A robot vacuum sweeps edges with two small rotating brushes. This is a brush's rigid core, between the drive shaft and three soft arms. Heights are above the floor.
- The shaft points down. It is 7.84 mm across to a shoulder at 9.5 mm, then a hexagon 5.5 mm across flats down to 7.0 mm. Its end has a 1.7 mm hole, 5.6 mm deep. The end must not touch the hub, as it has a moulding scar.
- A felt seal, 8 mm inside, rests on the hub's top face at 9.5 mm.
- Soft rubber is moulded round the hub out to a radius of 9.6 mm. Its arms leave at 120° and must neither slip nor tear off.
- 150 rpm; 0.12 N m when jammed.
- It meets rug edges and grit. Users replace the brush.
- 120,000 a year.

Grit and a jammed hexagon call for a tough plastic that also withstands hot rubber being moulded over it, so this is a PA6 moulding.

The body is 11.2 mm across. A hexagonal socket, 5.6 mm across flats, runs from 9.5 down to 6.4 mm. The hub seats on the shaft's shoulder and leaves 0.6 mm free under the shaft's end. The hexagon engages over 2.5 mm; at 0.12 N m each flat presses with about 19 N, or 5 MPa.

One 2.2 mm screw holds the brush, so a user can change it. It clamps a 1.2 mm floor, and its head lies in a 4.8 mm recess, about flush with the underside.

The rubber is held by shape as well as by its bond. A flange 15.2 mm across and 1.2 mm thick is buried in it, and a notch at each arm stops it from turning.

Below, the hub narrows in a cone of about 31° to 3.4 mm above the floor, so it rides over a rug's edge.

The model, in FreeCAD:

```python
"""Side brush hub. Its underside is a cone that rides over a rug's edge; the notched flange anchors the soft arms."""

import math
import FreeCAD as App
import Part
from FreeCAD import Vector

RIB = 1.2
SMALL_CLEAR = 2.6
BRUSH_ARMS = 3
BRUSH_POSE = 55


def hexagon(across_flats, z):
    r = across_flats / 2 / math.cos(math.radians(30))
    points = [Vector(r * math.cos(math.radians(60 * k)), r * math.sin(math.radians(60 * k)), z) for k in range(6)]
    return Part.Face(Part.makePolygon(points + points[:1]))


def bore(d, z0, z1):
    return Part.makeCylinder(d / 2, z1 - z0, Vector(0, 0, z0))


BRUSH_HUB_Z = 9.5
BRUSH_HEX_Z = 6.4
BRUSH_HEX = 5.5
BRUSH_CORE_R = 5.6
HUB_FLANGE_Z, HUB_CHIN_Z = (6.6, 7.8), 4.8

low = BRUSH_HEX_Z - 3
axis = Vector(0, 0, 1)

chin = Part.makeCone(3.3, BRUSH_CORE_R, HUB_CHIN_Z - low, Vector(0, 0, low))
core = Part.makeCylinder(BRUSH_CORE_R, BRUSH_HUB_Z - HUB_CHIN_Z, Vector(0, 0, HUB_CHIN_Z))

z0, z1 = HUB_FLANGE_Z
flange = Part.makeCylinder(BRUSH_CORE_R + 2, z1 - z0, Vector(0, 0, z0))
notch = Part.makeCylinder(3.4 / 2, z1 - z0, Vector(BRUSH_CORE_R + 2, 0, z0))
notches = [notch.rotated(Vector(0, 0, 0), axis, 360 * k / BRUSH_ARMS) for k in range(BRUSH_ARMS)]
flange = flange.cut(notches)
flange.rotate(Vector(0, 0, 0), axis, BRUSH_POSE)

hub = chin.multiFuse([core, flange]).removeSplitter()
hub = hub.cut(hexagon(BRUSH_HEX + 0.1, BRUSH_HEX_Z).extrude(Vector(0, 0, BRUSH_HUB_Z - BRUSH_HEX_Z)))
hub = hub.cut(bore(4.8, low, BRUSH_HEX_Z - RIB))
hub = hub.cut(bore(SMALL_CLEAR, low, BRUSH_HEX_Z))

result = hub.removeSplitter()
Part.show(result)
```
